Customers bolt their tools to the last moving face of our robot, and this part is that face. It must follow ISO 9409-1-125-6-M10: six M10 on 125 mm, an 80 mm H7 recess, a 160 mm h8 rim and a 10 mm H7 dowel hole on the same circle, 30° from a thread.

Behind it is a reducer output with a 26 mm H7 centre bore and twelve M8 threads, 13 mm deep, on 100 mm. They are 30° apart, the first 15° from an M10. The tool face may stand at most 20 mm in front of the reducer. Nothing may stick out of it, and a clamp ring 12 mm wide grips the rim.

Tools weigh up to 210 kg. The drive can twist the joint with 2,000 N m at peaks. We need 3,000 a year, resistant to light rust.

Twelve M8 must pass 2,000 N m by friction. At 0.12 on a 50 mm radius that takes 2,000 / (0.05 × 0.12 × 12) = 28 kN each, close to all that a class 12.9 screw gives. Under a 13 mm head that is about 400 MPa. Mild steel would yield there, so the flange is tempered 42CrMo4.

It is turned, because the rim, the recess and the 25.97 mm pilot must share one axis. The pilot is 4 mm long. The disc is 18 mm thick, inside the 20 allowed, and leaves the clamp ring room on the rim.

The M8 heads sink into 15 mm counterbores, 9 mm deep, so the tool face stays clear. Nine millimetres remain under each head. The M10 threads run through all 18 mm. Set 15° from the M8 holes, they keep nearly 7 mm of metal between thread and counterbore.

The recess is 8 mm deep. The dowel hole is reamed through, and the part is blackened against rust.

The model, in build123d:

```python
"""Tool flange. z = 0 is the end of its pilot; the reducer's face lies at z = 4 and the tool face at z = 22."""

import math
from typing import NamedTuple
from build123d import *

FLANGE_L = 215
STOCK = 3
PITCH = {4: 0.7, 5: 0.8, 6: 1, 8: 1.25, 10: 1.5, 12: 1.75, 16: 2, 20: 2.5, 24: 3}
CLEAR = {4: 4.5, 5: 5.5, 6: 6.6, 8: 9, 10: 11, 12: 13.5, 16: 17.5, 20: 22}
PLAY = 0.03  # off a spigot or a shaft that slides into its bore


def polar(r, angle):
    return r * math.cos(math.radians(angle)), r * math.sin(math.radians(angle))


def ring(d, count, start=0.0, skip=()):
    """Points evenly spaced on a circle."""
    return [polar(d / 2, start + 360 * k / count) for k in range(count) if k not in skip]


def groups(d, count, each, step, start):
    """Points on a circle in count groups, the first centred on start."""
    return [polar(d / 2, start + 360 * g / count + step * (k - (each - 1) / 2)) for g in range(count) for k in range(each)]


def corners(w, h, u=0.0, v=0.0):
    return [(u + a * w / 2, v + b * h / 2) for a, b in ((-1, -1), (1, -1), (1, 1), (-1, 1))]


def look(way, x=0.0, y=0.0, z=0.0):
    """The plane through a point that looks along "+X" ... "-Z"; its u is X, or Y if it looks along X."""
    normal = [(1 if way[0] == "+" else -1) * (way[1] == a) for a in "XYZ"]
    return Plane((x, y, z), (0, 1, 0) if way[1] == "X" else (1, 0, 0), normal)


def arcs_face(arcs):
    """The face inside arcs (start, middle, end) and points that straight lines link."""
    edges = []
    for this, following in zip(arcs, arcs[1:] + arcs[:1]):
        if len(this) == 3:
            edges.append(Edge.make_three_point_arc(*this))
        if (this[-1] - following[0]).length > 1e-6:
            edges.append(Edge.make_line(this[-1], following[0]))
    face = Face(Wire(edges))
    return face if face.normal_at().Z > 0 else -face


def outline(points, on=Plane.XY, r=0.0):
    """A polygon of (u, v) or (u, v, corner radius)."""
    arcs = []
    for k, p in enumerate(points):
        here, radius = Vector(p[:2]), p[2] if len(p) > 2 else r
        a, b = ((Vector(points[i % len(points)][:2]) - here).normalized() for i in (k - 1, k + 1))
        half = math.radians(a.get_angle(b)) / 2
        arcs.append([here + a * (radius / math.tan(half)), here + (a + b).normalized() * (radius / math.sin(half) - radius), here + b * (radius / math.tan(half))] if radius else [here])
    return on * arcs_face(arcs)


def spin(points, on=Plane.XY, mode=Mode.ADD):
    """Revolves (radius, height[, corner radius]) about the normal of a plane."""
    revolve(outline(points, Plane(on.origin, on.x_dir, -on.y_dir)), Axis(on.origin, on.z_dir), mode=mode)


class Seat(NamedTuple):
    """A round face or recess with its floor in a plane. core: the hole already there; lead: the chamfer of a seat that fits."""
    on: Plane
    d: float
    high: float = STOCK + 1
    core: float = 0
    lead: float = 0
    at: tuple = ((0, 0),)


class Land(NamedTuple):
    """A flat face, or a keyseat, milled down to a plane."""
    on: Plane
    w: float
    h: float
    at: tuple = ((0, 0),)
    high: float = STOCK + 1
    r: float = 10


class Groove(NamedTuple):
    """A groove for an O-ring of 2 mm cord, with its floor in a plane; d is its mean diameter."""
    on: Plane
    d: float
    w: float = 3
    high: float = 1.5
    at: tuple = ((0, 0),)


class Collar(NamedTuple):
    """The ring behind a flange that its screws bear on, with its floor in a plane."""
    on: Plane
    d: float
    core: float
    high: float
    at: tuple = ((0, 0),)


class Vee(NamedTuple):
    """A short notch along u, sunk into a plane by a pointed cutter; a slanted drill starts square on its flank. d: its width; slope: that of its flanks."""
    on: Plane
    d: float
    long: float
    slope: float
    at: tuple = ((0, 0),)

    def deep(self):
        return self.d / 2 * math.tan(math.radians(self.slope))

    def flank(self):
        return Plane(self.on.location * Pos(0, -self.d / 4, -self.deep() / 2) * Rot(-self.slope, 0, 0))


class Holes(NamedTuple):
    """Holes from a plane down: "drill", "ream", "tap" or "tap through"; sink: diameter and depth of a counterbore; fine: the pitch of a fine thread."""
    on: Plane
    at: list
    d: float
    depth: float
    kind: str = "drill"
    sink: tuple = ()
    fine: float = 0

    def pitch(self):
        return self.fine or PITCH[self.d]

    def places(self, lift=0.0):
        return [self.on.location * Pos(u, v, lift - (self.sink[1] if self.sink else 0)) for u, v in self.at]

    def drilled(self):
        """Diameter and full depth of the drilled hole."""
        if self.kind.startswith("tap"):
            return math.floor((self.d - self.pitch()) * 10 + 0.51) / 10, self.depth + 2.5 * self.pitch()
        return self.d, self.depth


def machine(cuts):
    """Takes seats, lands and holes out of the piece being built."""
    faces, holes = [], []
    for cut in cuts:
        with BuildPart(mode=Mode.PRIVATE) as tool:
            if isinstance(cut, Land):
                extrude(outline(corners(cut.w, cut.h), r=cut.r), cut.high)
            elif isinstance(cut, Groove):
                spin(corners(cut.w, cut.high, cut.d / 2, cut.high / 2))
            elif isinstance(cut, Collar):
                hoop(cut.core, cut.d, 0, cut.high)
            elif isinstance(cut, Vee):
                extrude(outline([(-cut.d / 2, 0), (0, -cut.deep()), (cut.d / 2, 0)], look("+X")), cut.long / 2, both=True)
                for end in (1, -1):
                    spin([(0, -cut.deep()), (cut.d / 2, 0), (0, 0)], Plane((end * cut.long / 2, 0, 0), (0, 1, 0), (0, 0, 1)))
            elif isinstance(cut, Seat):
                r, c = cut.d / 2, cut.lead
                spin([(0, 0), (r, 0), *([(r, cut.high - c)] if c else []), (r + c, cut.high), (0, cut.high)])
            else:
                r, (drill, deep) = cut.d / 2, cut.drilled()
                mouth = [(cut.sink[0] / 2, 0), (cut.sink[0] / 2, -cut.sink[1]), (r, -cut.sink[1])] if cut.sink else [(r, 0)]
                end = [(drill / 2, -cut.depth), (drill / 2, -deep), (0, -deep)] if cut.kind == "tap" else [(0, -cut.depth)]
                spin([(0, 0), *mouth, (r, -cut.depth), *end])
        (holes if isinstance(cut, Holes) else faces).extend(tool.part.moved(cut.on.location * Pos(u, v)) for u, v in cut.at)
    for tools in filter(None, (faces, holes)):
        add(tools, mode=Mode.SUBTRACT)


class Reducer(NamedTuple):
    outer: float
    spigot: float
    carrier: float
    length: float
    case: tuple  # from, flange from, flange to, to
    hollow: float
    input_d: float  # the input gear's pitch circle
    case_at: list
    case_m: int
    out_at: list
    out_m: int
    ratio: int  # 1 + pins x crank gear / input gear
    pins: int
    torque: int
    grams: tuple  # case, carrier, main bearing, disc, crank, input gear


RV = {
    1: Reducer(444, 380, 340, 113, (8, 8, 90, 97), 110, 144, ring(410, 24, skip=(0, 5, 6, 7, 12, 13, 14, 23)), 16, groups(270, 3, 4, 14, 60), 16, 50, 70, 4400, (30000, 29000, 1200, 7600, 1200, 2500)),
    2: Reducer(334, 284, 250, 138, (12, 25, 50, 129), 60, 21, ring(310, 24, 7.5), 12, groups(220, 3, 11, 10, 63), 12, 221, 44, 5400, (9700, 23700, 1450, 5500, 1480, 420)),
    3: Reducer(295, 256, 228, 121, (12, 24, 47, 113), 60, 21, ring(277, 24, 7.5), 10, groups(204, 3, 6, 19, 70) + groups(176, 3, 5, 19, 70), 10, 201, 40, 4900, (6000, 16800, 1030, 3730, 1080, 420)),
    4: Reducer(222, 184, 160, 76, (10, 31, 61, 69), 68, 66, ring(203, 16, 11.25), 8, groups(141, 4, 6, 11.5, 0), 8, 61, 80, 1500, (4400, 4800, 320, 1250, 155, 530)),
    5: Reducer(222, 184, 160, 78, (8, 40, 60, 66), 52, 35, ring(203, 16, 11.25), 8, groups(142, 1, 7, 11.5, 180) + groups(142, 1, 6, 11.5, 85) + groups(142, 1, 6, 11.5, 275), 8, 81, 44, 1500, (3550, 5600, 320, 1250, 360, 750)),
    6: Reducer(176, 140, 122, 56, (6, 32, 53, 56), 26, 25, groups(158, 4, 3, 13, 45), 8, ring(100, 12, 15), 8, 81, 40, 800, (2240, 2400, 120, 550, 150, 145)),
}
J6_FACE = -197


class Turned(NamedTuple):
    """Steps of (diameter, length) outside and inside; grooves of (diameter, from, width[, corner radius])."""
    outside: list
    inside: list = ()
    grooves: list = ()
    edge: float = 0.5

    def length(self):
        return sum(step[1] for step in self.outside)


def contour(steps, edge, way):
    """(radius, z) along steps, with the proud corners chamfered; way is 1 outside and -1 inside."""
    points, z = [], 0
    for k, (d, length) in enumerate(steps):
        first, last = (not 0 <= i < len(steps) or way * (d - steps[i][0]) > 2 * edge for i in (k - 1, k + 1))
        points += [(d / 2 - way * edge, z), (d / 2, z + edge)] if first else [(d / 2, z)]
        z += length
        points += [(d / 2, z - edge), (d / 2 - way * edge, z)] if last else [(d / 2, z)]
    return points


def turn(piece, on=Plane.XY):
    bore = contour(piece.inside, piece.edge, -1) if piece.inside else [(0, 0), (0, piece.length())]
    spin(contour(piece.outside, piece.edge, 1) + bore[::-1], on)
    for d, z, w, *r in piece.grooves:
        spin([(d / 2, z, *r), (d / 2 + 4, z), (d / 2 + 4, z + w), (d / 2, z + w, *r)], mode=Mode.SUBTRACT)


def hoop(bore, d, z0, z1, mode=Mode.ADD):
    spin([(bore / 2, z0), (d / 2, z0), (d / 2, z1), (bore / 2, z1)], mode=mode)


FLANGE_T = FLANGE_L + J6_FACE
TOOL_FLANGE = Turned([(RV[6].hollow - PLAY, 4), (160, FLANGE_T)], edge=1)  # ISO 9409-1-125-6-M10
TOOL_FACE = look("+Z", z=TOOL_FLANGE.length())
TOOL_TAPS = Holes(TOOL_FACE, ring(125, 6), 10, FLANGE_T, "tap through")
FLANGE_HOLES = Holes(TOOL_FACE, [(u, -v) for u, v in RV[6].out_at], CLEAR[8], FLANGE_T, sink=(15, 9))
TOOL_DOWEL_ANGLE = 30
TOOL_DOWEL = polar(62.5, TOOL_DOWEL_ANGLE)
TOOL_PILOT = 80
FLANGE_CUTS = [Seat(TOOL_FACE.offset(-8), TOOL_PILOT, 8, lead=1), TOOL_TAPS, FLANGE_HOLES, Holes(TOOL_FACE, [TOOL_DOWEL], 10, FLANGE_T, "ream")]
piece = TOOL_FLANGE
cuts = FLANGE_CUTS

with BuildPart() as p:
    turn(piece)
    machine(cuts)

result = p.part
```
